The measuring head of a bench viscometer hangs in front of its stand on this one horizontal arm. Distances are behind the spindle's axis.
- Head's base plate: 6 mm thick, ending at 51.5 mm, with 4.5 mm holes at 32 and 46 mm for M4 × 12 screws from below. The head must not roll on the arm.
- A bearing housing of 21 mm diameter stands on the spindle's axis.
- Housing: the arm leaves through a 13 mm hole at 58 mm, centred 5 mm above the plate's top face.
- Stand: a slit clamp with a 12 mm eye, from 64 to 97 mm. When it is loosened, the head must turn to bring the spindle upright. It must also slide 40 mm forward with the eye still filled.
- Head's weight: up to 16 N, centred on the spindle's axis.
- Wiped with water and ethanol.
- 1,500 a year.

The head has to both slide and turn in the clamp, so the arm is a plain round bar. I turn it from stainless 303, which can be wiped wet without a coating, and grind it to 11.97 mm. The slit eye then has only 0.03 mm to close before it grips.

With the head 40 mm forward, the bending at the clamp's face is 16 × 104 = 1,664 N mm. On 168 mm³ that is 10 MPa, so the eye sets the diameter, not strength.

Under the front end a flat is milled 5 mm from the axis. It rests on the base plate, stops the head rolling and brings the arm to the middle of the housing's hole. At 30 mm long it runs 2.5 mm past the plate's edge, so the round part never touches it. Two M4 threads go straight through, 8 and 22 mm from the end.

The bar starts 24 mm behind the spindle's axis, clear of the bearing housing. Its 120 mm length still fills the eye at full reach, with 7 mm over.

CAD program (build123d, mm):

```python
"""Arm. Z runs back along the bar from its front end, 24 mm behind the spindle's axis. +Y is down, so FORE points up."""

from build123d import *

FORE = (0, -1, 0)
LOW = (Align.CENTER, Align.CENTER, Align.MIN)
CLAMPED = 0.03
ARM_D, ARM_Y, ARM_L, ARM_FLAT, ARM_FLAT_L, ARM_SCREWS = 12, 24, 120, 1, 30, (32, 46)


def turned(*outline):
    """Revolves an outline of (diameter, z) points into the part being built."""
    revolve(Face(Wire.make_polygon([(d / 2, 0, z) for d, z in outline])), Axis.Z)


def bore(at, way, d, depth, point=False):
    add(Solid.make_cylinder(d / 2, depth, Plane(at, z_dir=way)), mode=Mode.SUBTRACT)
    if point:
        add(Solid.make_cone(d / 2, 0, 0.3 * d, Plane(Vector(at) + Vector(way) * depth, z_dir=way)), mode=Mode.SUBTRACT)


d = ARM_D - CLAMPED
with BuildPart() as arm:
    turned((0, 0), (d - 1, 0), (d, 0.5), (d, ARM_L - 1), (d - 2, ARM_L), (0, ARM_L))
    with Locations((0, ARM_D - ARM_FLAT)):
        Box(ARM_D, ARM_D, ARM_FLAT_L, align=LOW, mode=Mode.SUBTRACT)
    for y in ARM_SCREWS:
        bore((0, ARM_D / 2, y - ARM_Y), FORE, 4, ARM_D)

result = arm.part
```
